We need the robot's chest cover, 100 a year. Origin: the torso's lower tip; x sideways, y back, z up, mm. The outer surface is agreed: an egg 243 wide, its front 97 deep, with a sloping facet above.

- Rear shell: meets it at y = 0; its lip reaches 3 forward, 2.8 under the skin.
- Spine: front face y = 21, holes (x, z) = (±94, 236), (±86, 160).
- Chest panel, 2.5 thick: round top of radius 35.5 at z = 260, ±53.5 wide at z = 123.5, then out to the flanks near z = 104. Its bosses end at (±33, 178) on y = -70 and (±62, 103) on y = -40.
- Light board: holes (±45, 222.5) on y = -62.
- Microphones: rubber boots, 8.9 across, 4 long, at (±50, 264) on y = -61.
- Shoulder balls: radius 24 at (±137.5, 282), necks 38. Flippers hang beside the flanks.
- A collar closes the neck opening: an oval 121 wide and 124 deep at the skin, centred on x = y = 0.

Guests may lean on it with 50 N. It comes off for service.

The spine carries the robot, so this is a cover with many seats. At 100 a year a mould of this size would not pay; it is printed in tough resin, sanded and painted. The wall is 2.5 mm and clears the rear shell's lip by 0.3 mm.

Four 9 mm bosses run back past the seam to the spine, where screws from behind reach their bonded M3 inserts. The bosses are nearly 80 mm long, so a 2 mm web ties each to the side wall. The webs stop 4 mm short of the seam to let the lip pass.

A ledge 1.7 mm thick runs 0.3 mm behind the panel's edge and closes the seam from view. Tabs behind the panel's bosses set it flush and take its screws, so none shows in front.

The boots press into 8.5 mm holes behind upright slots of 1.5 × 4.5 mm. Sockets leave 2 mm round balls and necks, and each flank has a bed 0.8 mm deep in the flipper's shape.

CAD program (build123d, mm):

```python
"""Front shell."""

import functools
import math
from build123d import *

DECK_T = 4.76
WALL = 2.5                              # shells
LIP_OUT, LIP_IN, LIP_LAP = 2.8, 4.5, 3  # lips between shells
SEAM = 0.3
BOND = 0.1                              # glue line
CLEAR = {2: 2.4, 2.2: 2.5, 2.9: 3.3, 3: 3.4, 4: 4.5, 5: 5.5}
INSERT_D = 4
INSERT_DEPTH = 6.5
BOSS_D = 8
EGG = [(0, 0), (23, 5), (45, 20), (70, 50), (95, 100), (109, 150), (117, 210), (120, 260), (121.5, 295), (121.5, 315), (119, 330), (113, 345)]  # half width, z
EGG_DEPTH = 0.8                         # depth over width
ROOF = {                                # chest facet, ridge and dish under the head: y, z at each x; the dish keeps a finger's room
    0: [(-101, 140), (-89, 200), (-80, 240), (-66, 273), (-50, 294.5), (-37, 301.5), (-20, 304), (25, 306.5), (70, 308.5), (120, 318)],
    58: [(-98, 140), (-86, 200), (-77, 241), (-62, 275), (-46, 293), (-32, 296.5), (-14, 298.5), (28, 304), (71, 312), (120, 325)],
    96: [(-92, 140), (-80, 200), (-71, 243), (-56, 277), (-39, 297), (-23, 302), (-4, 303.5), (36, 309), (76, 322), (120, 336)],
    128: [(-86, 140), (-74, 200), (-64, 246), (-49, 285), (-28, 319), (-12, 334), (10, 339), (48, 343), (85, 353), (120, 365)],
}
CREASE_R = 5
FLANK = [(0, 110), (14, 122), (27, 158), (33, 200), (30, 234), (18, 252), (0, 257)]     # recess behind each flipper: half width, z
FLANK_DEPTH = 0.8
COLLAR, COLLAR_FULL = (60.5, 62), 2.7   # half width and depth of the collar's plan, and its exponent
COLLAR_LEAN = 50                        # in front its seam leans forward, nearly square to the chest facet
PANEL_TOP_Z, PANEL_TOP_R = 224.5, 35.5
PANEL_CORNER, PANEL_CORNER_R = (53.5, 123.5), 5
PANEL_HEM = [(75, 111), (112, 100)]
LEDGE_IN, LEDGE_OUT = 2.5, 4            # ledge under the panel's edge
PANEL_LUGS = [(33, 178, -70), (62, 103, -40)]   # x, z and the y where the panel's boss ends
LUG_T = 3
DISC_Z = 222.5
BUTTON_Z = 144
MICS, MIC_SLOT = [(s * 50, 264) for s in (1, -1)], (1.5, 4.5)
BOOT_D = 8.5
BOOT_L = 4
MIC_Y = -61
FRAME_SCREWS = [(s * x, z) for x, z in ((94, 236), (86, 160), (56, 79)) for s in (1, -1)]       # chest to spine, from behind
SPINE_Y = 21
DECK_Z = 261.5
DECK_TOP = DECK_Z + DECK_T
LIGHT_Y = -62
LIGHT_PITCH = 90
YOKE_Z = 336.5                          # from the torso tip
BALL_X, BALL_Z, BALL_R = 137.5, 282, 24
BALL_WALL = 2
BALL_GAP = 2
CRADLE_D = 34
CRADLE_BACK = -30


def front(y):
    """The plane at y on which a sketch reads x, z; it extrudes toward the viewer."""
    return Plane.XZ.offset(-y)


def both_sides(points):
    """A right-hand edge and its mirror image, as one outline."""
    return [*points, *[(-x, v) for x, v in points[::-1] if x]]


def ring_of(radius, count, start=0):
    return [(radius * math.cos(a), radius * math.sin(a)) for a in (math.radians(start + 360 * k / count) for k in range(count))]


def span(x, y, z):
    """A block between the given limits."""
    return Solid.make_box(x[1] - x[0], y[1] - y[0], z[1] - z[0], Plane((x[0], y[0], z[0])))


def rods(plane, points, diameter, length):
    """Round bosses or holes that start on a plane."""
    with BuildPart() as part:
        with BuildSketch(plane):
            with Locations(*points):
                Circle(diameter / 2)
        extrude(amount=length)
    return part.part


def insert_holes(plane, points, way=1):
    """Holes for bonded inserts, from a plane along its z or against it."""
    return rods(plane, points, INSERT_D + BOND, way * INSERT_DEPTH)


def prism(sketch, plane, length):
    with BuildPart() as part:
        with BuildSketch(plane):
            add(sketch)
        extrude(amount=length)
    return part.part


def grown(sketch, by):
    with BuildSketch() as outline:
        add(sketch)
        offset(amount=by)
    return outline.sketch


def inward(curve, share, depth):
    """The point at depth to the left of a flat curve."""
    way = curve.tangent_at(share)
    return curve.position_at(share) + Vector(-way.Y, way.X) * depth


def top_of(body, place):
    """The highest point of a body over a place."""
    return max((hit for hit, _ in body.find_intersection_points(Axis(place, (0, 0, 1)))), key=lambda hit: hit.Z)


def oval_body(profile, depth, ratio, shares):
    """Ellipses lofted along a front profile, at depth under it."""
    points = [inward(profile, share, depth) for share in shares]
    return Solid.make_loft([Wire([Edge.make_ellipse(p.X, p.X * ratio, Plane.XY.offset(p.Y))]) for p in points])


@functools.cache
def egg(depth=0.0):
    profile = Edge.make_spline([Vector(p) for p in EGG], [Vector(1, 0), Vector(-0.4, 0.9)])
    widest = EGG[-4][0]
    return oval_body(profile, depth, (widest * EGG_DEPTH - depth) / (widest - depth), [0.01 + 0.99 * k / 32 for k in range(33)])


@functools.cache
def torso(depth=0.0):
    """The torso as one solid, at depth under its skin: the egg below its roof."""
    rows = []
    for x in sorted({s * x for x in ROOF for s in (1, -1)}):
        steps = list(range(len(ROOF[0])))
        line = Edge.make_spline([Vector(p) for p in ROOF[abs(x)]], parameters=steps)
        points = [inward(line, line.param_at_point(p), -depth) for p in ROOF[abs(x)]]
        rows.append(Wire([Edge.make_spline([Vector(x, p.X, p.Y) for p in points], parameters=steps)]))
    with BuildPart() as part:
        add(egg(depth))
        add(Solid.extrude(Shell.make_loft(rows).face(), (0, -100, 200)), mode=Mode.SUBTRACT)
        fillet([e for e in part.edges() if e.bounding_box().min.Z > BUTTON_Z], CREASE_R - depth / 2)
    return part.part


def below_skin(body, depth, within):
    """What lies under a depth of a body, within a region."""
    with BuildPart() as part:
        add(within)
        add(body(depth), mode=Mode.INTERSECT)
    return part.part


@functools.cache
def panel_outline():
    corner = Vector(PANEL_CORNER)
    reach = corner - Vector(0, PANEL_TOP_Z)
    touch = math.atan2(reach.Y, reach.X) + math.acos(PANEL_TOP_R / reach.length)
    shoulder = (PANEL_TOP_R * math.cos(touch), PANEL_TOP_Z + PANEL_TOP_R * math.sin(touch))
    with BuildSketch() as outline:
        with BuildLine():
            ThreePointArc(shoulder, (0, PANEL_TOP_Z + PANEL_TOP_R), (-shoulder[0], shoulder[1]))
            for s in (1, -1):
                Line((s * shoulder[0], shoulder[1]), (s * corner.X, corner.Y))
                ThreePointArc(*[(s * x, z) for x, z in (PANEL_CORNER, *PANEL_HEM)])
                Polyline((s * PANEL_HEM[-1][0], PANEL_HEM[-1][1]), (s * PANEL_HEM[-1][0], -20), (0, -20))
        make_face()
        fillet([v for v in outline.vertices() if abs(v.Y - corner.Y) < 0.01], PANEL_CORNER_R)
    return outline.sketch


def shoulder_sockets():
    """Room for each ball and its neck."""
    with BuildPart() as part:
        Sphere(BALL_R + BALL_GAP, rotation=(0, 90, 0))
        add(rods(Plane.YZ, [(0, 0)], CRADLE_D + 2 * (BALL_WALL + BALL_GAP), CRADLE_BACK))
    return [part.part.moved(Pos(s * BALL_X, 0, BALL_Z) * Rot(0, 0, 90 - 90 * s)) for s in (1, -1)]


@functools.cache
def flank_recesses():
    """A shallow bed in each flank, in the shape of the flipper that hangs beside it."""
    with BuildPart() as part:
        with BuildSketch(Plane.YZ):
            with BuildLine():
                Spline(*both_sides(FLANK), periodic=True)
            make_face()
        extrude(amount=BALL_X, both=True)
        add(egg(FLANK_DEPTH), mode=Mode.SUBTRACT)
    return part.part


@functools.cache
def collar_plan(seam):
    """The collar's outline, as a column that stands on the deck; its front leans about the line where it meets the skin."""
    points = [Vector(*[(half + seam) * v for half, v in zip(COLLAR, p)]) / sum(abs(v) ** COLLAR_FULL for v in p) ** (1 / COLLAR_FULL) for p in ring_of(1, 16, 90)]
    line, count = Edge.make_spline(points, periodic=True), 32
    rim = [top_of(torso(), line @ (k / count)) for k in range(count)]
    leans = [math.tan(math.radians(COLLAR_LEAN)) * min(p.Y / COLLAR[1], 0) ** 3 for p in rim]
    return Solid.make_loft([Wire([Edge.make_spline([Vector(p.X, p.Y + lean * (z - p.Z), z) for p, lean in zip(rim, leans)], periodic=True, parameters=list(range(count + 1)))])
                            for z in (DECK_TOP, YOKE_Z)], ruled=True)


def frame_bosses(points):
    """Long bosses from the front to the spine, each tied to the side wall by a web."""
    with BuildPart() as part:
        add(rods(front(SPINE_Y), points, BOSS_D + 1, 130))
        with BuildSketch(front(-LIP_LAP - 1)):
            with Locations(*[(x + math.copysign(20, x), z) for x, z in points]):
                Rectangle(40, 2)
        extrude(amount=100)
    return part.part


lugs = [(s * x, z, y) for x, z, y in PANEL_LUGS for s in (1, -1)]
light_screws = [(s * LIGHT_PITCH / 2, DISC_Z) for s in (1, -1)]
with BuildPart() as part:
    with BuildSketch(mode=Mode.PRIVATE) as band:
        add(grown(panel_outline(), LEDGE_OUT))
        add(grown(panel_outline(), -LEDGE_IN), mode=Mode.SUBTRACT)
    half = span((-130, 130), (-110, -SEAM / 2), (60, 340))
    with BuildPart(mode=Mode.PRIVATE) as fittings:
        add(prism(band.sketch, front(-LIP_LAP - 2), 110))
        add(torso(LIP_IN), mode=Mode.SUBTRACT)
        add(frame_bosses(FRAME_SCREWS[:4]))
        add(rods(front(LIGHT_Y), light_screws, BOSS_D, 40))
        add(rods(front(MIC_Y), MICS, BOOT_D + 3, 20))
        for x, z, y in lugs:
            # a tab behind the panel's boss, on a riser outside the panel's edge
            out, up = (math.copysign(16, x), 0) if z > BUTTON_Z else (0, 20)
            add(span(sorted((x - math.copysign(5, x), x + out + math.copysign(3 if out else 5, x))), (y, y + LUG_T), (z - 5, z + up + (3 if up else 5))))
            add(span((x + out - 3, x + out + 3), (-100, y + 1), (z + up - 3, z + up + 3)))
    add(below_skin(torso, 0, half))
    add(rods(front(SPINE_Y), FRAME_SCREWS[:4], BOSS_D + 1, SPINE_Y + 1))
    with BuildPart(mode=Mode.SUBTRACT):
        add(below_skin(torso, WALL, half))
        add(fittings.part, mode=Mode.SUBTRACT)
    with BuildPart(mode=Mode.SUBTRACT):
        add(prism(grown(panel_outline(), SEAM), front(1), 120))
        add(torso(LIP_OUT), mode=Mode.SUBTRACT)
    add(collar_plan(SEAM), mode=Mode.SUBTRACT)
    add(shoulder_sockets(), mode=Mode.SUBTRACT)
    add(flank_recesses(), mode=Mode.SUBTRACT)
    with BuildPart(mode=Mode.SUBTRACT):
        add(insert_holes(front(SPINE_Y), FRAME_SCREWS[:4]))
        add(insert_holes(front(LIGHT_Y), light_screws))
        add([rods(front(y), [(x, z)], CLEAR[3], -LUG_T) for x, z, y in lugs])
        add(rods(front(MIC_Y), MICS, BOOT_D, BOOT_L))
        with BuildSketch(front(MIC_Y)):
            with Locations(*MICS):
                SlotOverall(*MIC_SLOT[::-1], rotation=90)
        extrude(amount=20)

result = part.part
```
